Design the catch that stops a drone's battery from sliding out backwards; a finger turns it down behind the pack, or up to let the pack pass. It swings on a 3 mm pin that runs in the pack's sliding direction, 4.3 mm under a flat plate, in a fork whose 5.6 mm slot also holds a spring washer 0.6 mm high, reaches 3.7 mm below the pin and is closed 4.1 mm to one side of it. Packs differ in height, with their tops between 5.2 and 46.2 mm below the pin, and push along the pin's direction with up to 90 N; 100 catches a year, used outdoors.

The push runs along the pivot, so it cannot turn the catch open, and a plain flat bar is enough. It is laser-cut from 5 mm 7075-T6, which fills the slot beside the spring washer. The pivot hole is drilled to 3.1 mm in a jig.

The lowest pack decides the length. The bar reaches 55 mm below the pin and so overlaps that pack by 8.8 mm. Its width of 7.6 mm follows from the fork and the plate: half of it is 3.8 mm, which leaves 0.3 mm to the slot's closed side and 0.5 mm to the plate. Turned up, the bar's lower edge is 3.8 mm below the pin, 1.4 mm above the tallest pack.

With 90 N at the very tip, the lever to the fork's edge is 51.3 mm. That gives 4.6 N m on 7.6 × 5² / 6 = 31.7 mm³, or 146 MPa, against a yield of about 500 MPa. Both ends are round.

The model, in FreeCAD:

```python
"""Battery latch. A turn button, pivot at the origin. It hangs behind the pack, whose push runs along the pivot; turned up, it lets the pack pass under it."""

import FreeCAD as App
import Part
from FreeCAD import Vector

STOP_DEPTH = 60
LATCH_W = 7.6
LATCH_T = 5
LATCH_PIN_D = 3
LATCH_L = STOP_DEPTH - 5 - LATCH_W / 2


def drilled(shape, points, d, z, depth):
    """Holes along z in the shape: from z down, or up for a negative depth."""
    for x, y in points:
        shape = shape.cut(Part.makeCylinder(d / 2, abs(depth), Vector(x, y, min(z, z - depth))))
    return shape


r = LATCH_W / 2
profile = Part.Wire([
    Part.LineSegment(Vector(0, -r, 0), Vector(LATCH_L, -r, 0)).toShape(),
    Part.Arc(Vector(LATCH_L, -r, 0), Vector(LATCH_L + r, 0, 0), Vector(LATCH_L, r, 0)).toShape(),
    Part.LineSegment(Vector(LATCH_L, r, 0), Vector(0, r, 0)).toShape(),
    Part.Arc(Vector(0, r, 0), Vector(-r, 0, 0), Vector(0, -r, 0)).toShape(),
])
latch = Part.Face(profile).extrude(Vector(0, 0, LATCH_T))
latch = drilled(latch, [(0, 0)], LATCH_PIN_D + 0.1, LATCH_T, LATCH_T)

result = latch
Part.show(result)
```
